Two of these span the bay of a warehouse shuttle, between its cross walls, and hold up the middle of the sheet deck on which a tote slides.

Datum: middle of the span, on the bearer's centre line, at the deck's underside.

- Walls: inner faces 528 mm apart, 8 mm thick; each has one 5.5 mm hole, 12.5 mm below the datum.
- From above: M4 deck screws at ±197 mm along the span, reaching 10.5 mm down, and M4 tote-guide screws at ±219.5 mm, reaching 9 mm down.
- Load: 350 N, at worst all on one bearer at mid-span; sag under 2 mm.
- Room: gears turn 20 mm to one side of the centre line; a shaft lies 37 mm to the other.
- Dry hall, 0 to 40 °C.
- 600 a year.

The bearer is a beam with screws in its ends and top, so flat bar sawn to 528 mm and tapped in a jig is enough.

I stand a 10 x 25 mm bar of 6061-T6 on edge. With the full load in the middle, the moment is 350 x 528 / 4 = 46 N m. The section modulus is 10 x 25² / 6 = 1,042 mm³, which gives 44 MPa and a sag of 1.2 mm. Laid flat, the same bar would sag 6.25 times as much, over 7 mm.

Each end has one M5 thread, 14 mm deep, at mid-height, which meets the wall's hole. The top has four M4 threads, 12 mm deep, so neither the deck's nor the guides' screws bottom. The 10 mm width leaves 15 mm to the gears. The piece is the same end for end, so the fitter need only turn its threaded edge up.

The model, in CadQuery:

```python
"""Deck bearer. y runs along the span, z up; the origin is the bar's centre, 12.5 below the deck's underside."""

import math
import cadquery as cq

BOTH = (-1, 1)
PITCH = {3: 0.5, 4: 0.7, 5: 0.8, 6: 1.0, 8: 1.25, 12: 1.0}  # coarse threads, but M12 is fine
DRILL_POINT = 118
BAY_Y = 264  # half the span, to a wall's inner face
BEARER_W = 10
BEARER_H = 25
DECK_SCREW_Y = (197, 206)
GUIDE_SCREW_Y = 219.5


def pilot_depth(size, depth):
    return depth + round(2 * PITCH[size] + 0.2, 1)


def tap_drill(size):
    return round(size - PITCH[size], 2)


def blind_thread(size, depth):
    core, deep = tap_drill(size) / 2, pilot_depth(size, depth)
    tip = deep + core / math.tan(math.radians(DRILL_POINT / 2))
    return (
        cq.Workplane("XZ")
        .polyline([(0, 0), (size / 2, 0), (size / 2, -depth), (core, -depth), (core, -deep), (0, -tip)])
        .close()
        .revolve(360, (0, 0, 0), (0, 1, 0))
    )


bearer = cq.Workplane("XY").box(BEARER_W, 2 * BAY_Y, BEARER_H)

end_hole = blind_thread(5, 14)
top_hole = blind_thread(4, 12)
for s in BOTH:
    bearer = bearer.cut(end_hole.rotate((0, 0, 0), (1, 0, 0), -90 * s).translate((0, s * BAY_Y, 0)))
    for y in (DECK_SCREW_Y[0], GUIDE_SCREW_Y):
        bearer = bearer.cut(top_hole.translate((0, s * y, BEARER_H / 2)))

result = bearer
```
